This cam makes a strain wave gear work: through a thin ball bearing it bends a round steel cup into an oval. Depths are in mm behind the cam's front face.

- Bearing: 88.9 bore while round, 18.1 wide, from 0.2 to 18.3. It needs a press fit, and a stop at its rear. Its ring must stand 1.27 out on the long axis and 1.27 in on the short one, evenly bent between. Its inner ring is 94.9 outside while round.
- Coupling disc: runs 0.1 in front. Two lugs, 11.95 wide and 4 high, reach from 24 to 34 off centre on opposite sides, and slide up to 0.5 outward.
- Hub: 32 across; the cam must be free to shift 0.5 on it. A 32 x 45 washer with its face at 15.2, and a circlip behind it, hold the cam on. The hub ends at 20.7, and nothing may stand out behind it.

The cam turns at up to 3,500 rpm with 20 N m at peak. 2,000 a year, at low cost.

The oval's shape matters most. A thin ring bends to a cosine, so the outline follows one, in 24 tangent arcs. Its length equals a circle of 88.94 mm, which gives the bearing a 0.04 mm press fit all round.

The cam is turned from tempered 42CrMo4 bar. Oval and slot are then milled in one clamping, so they stay in line. Milling to js7 and gauging saves a cam grinder, at the price of a less fine surface.

A shoulder 94 mm across and 1.4 thick stops the bearing at the rear. It stands about 1.3 mm above the oval even on the long axis.

The lugs' slot is 12 mm wide, 4.5 deep and 82 long. It lies along the long axis, where about 4.7 mm of metal remains beyond its ends; across it there would be only 2.2.

The bore is 33 mm for the float. A 56 mm recess at the rear takes the washer and circlip, with room for pliers.

CAD program (CadQuery, mm):

```python
"""Wave generator cam. Z counts forward from the hub's rear end: the cam's front face is at 20.7, so a depth behind it is 20.7 - Z."""

import math
import cadquery as cq

EDGE = 0.5  # chamfer on outside edges and lead-ins
SEAM = 0.3  # chamfer at seams and small edges
CUP_TEETH = 100
MESH_D = 127  # the circle on which the cup's teeth work
WAVE = MESH_D / CUP_TEETH  # over the balls, the rim stands so far out on the long axis, and so far in on the short one
SHIM = (32, 45, 1)  # DIN 988
WAVE_BEARING_BORE, WAVE_BEARING_Z = 88.9, (2.4, 20.5)  # the size 50 flexible bearing, ordered with 0.08 of radial play for its press fit
OVAL_ARCS = 24
CAM_D = WAVE_BEARING_BORE + 0.04  # the circle as long as the oval, a press fit
CAM_Z, CAM_SHOULDER_D = (1, 20.7), 94  # the shoulder takes the bearing's thrust to the rear, the disc's rim shuts it in at the front
CAM_RECESS_D, CAM_RECESS_Z = 56, 5.5
FLOAT = 0.5  # cam and disc can shift so far on the hub, and the hub on the shaft
LUG_D = (48, 68)
LUG_H = 4
SLOT_W = 12
SLOT_DEPTH = LUG_H + 0.5
CAM_SLOT_L = LUG_D[1] + 4 * FLOAT  # between the centres of its round ends
HUB_D = SHIM[0]

FLOAT_R = HUB_D / 2 + FLOAT
CAM_BORE = [
    (0, CAM_Z[1]),
    (FLOAT_R + EDGE, CAM_Z[1]),
    (FLOAT_R, CAM_Z[1] - EDGE),
    (FLOAT_R, CAM_RECESS_Z + SEAM),
    (FLOAT_R + SEAM, CAM_RECESS_Z),
    (CAM_RECESS_D / 2, CAM_RECESS_Z),
    (CAM_RECESS_D / 2, CAM_Z[0] + EDGE),
    (CAM_RECESS_D / 2 + EDGE, CAM_Z[0]),
    (0, CAM_Z[0]),
]
ARC = 360 / OVAL_ARCS


def polar(radius, angle):
    return radius * math.cos(math.radians(angle)), radius * math.sin(math.radians(angle))


def oval_arcs(radius):
    """The tangent arcs (centre, radius, start angle) of an oval as long as a circle of that radius; its long axis is X.
    Their radii follow the cosine to which a thin ring bends."""
    swing = 3 * WAVE * math.radians(ARC) / math.sin(math.radians(ARC))
    radii = [radius - swing * math.cos(math.radians(2 * k * ARC)) for k in range(OVAL_ARCS)]
    steps = [polar(radii[k - 1] - radii[k], (k - 0.5) * ARC) for k in range(1, OVAL_ARCS)]
    first = -sum(dx for dx, _ in steps[:OVAL_ARCS // 4])
    centres = [(first + sum(dx for dx, _ in steps[:k]), sum(dy for _, dy in steps[:k])) for k in range(OVAL_ARCS)]
    return [(centres[k], radii[k], (k - 0.5) * ARC) for k in range(OVAL_ARCS)]


def oval(radius, z):
    arcs = oval_arcs(radius)

    def point(arc, angle):
        (x, y), r, start = arc
        dx, dy = polar(r, start + angle)
        return x + dx, y + dy

    outline = cq.Workplane("XY", origin=(0, 0, z)).moveTo(*point(arcs[0], 0))
    for arc in arcs:
        outline = outline.threePointArc(point(arc, ARC / 2), point(arc, ARC))
    return outline.close()


# the oval is finish milled and gauged, not ground
seat = (
    oval(CAM_D / 2, WAVE_BEARING_Z[0])
    .extrude(CAM_Z[1] - WAVE_BEARING_Z[0])
    .faces(">Z")
    .edges()
    .chamfer(EDGE)
)
bore = cq.Workplane("XZ").polyline(CAM_BORE).close().revolve(360, (0, 0, 0), (0, 1, 0))
# for the disc's rear lugs
slot = (
    cq.Workplane("XY", origin=(0, 0, CAM_Z[1]))
    .slot2D(CAM_SLOT_L + SLOT_W, SLOT_W)
    .extrude(-SLOT_DEPTH)
)

cam = (
    cq.Workplane("XY", origin=(0, 0, CAM_Z[0]))
    .circle(CAM_SHOULDER_D / 2)
    .extrude(WAVE_BEARING_Z[0] - CAM_Z[0])
    .union(seat)
    .cut(bore)
    .cut(slot)
)

result = cam
```
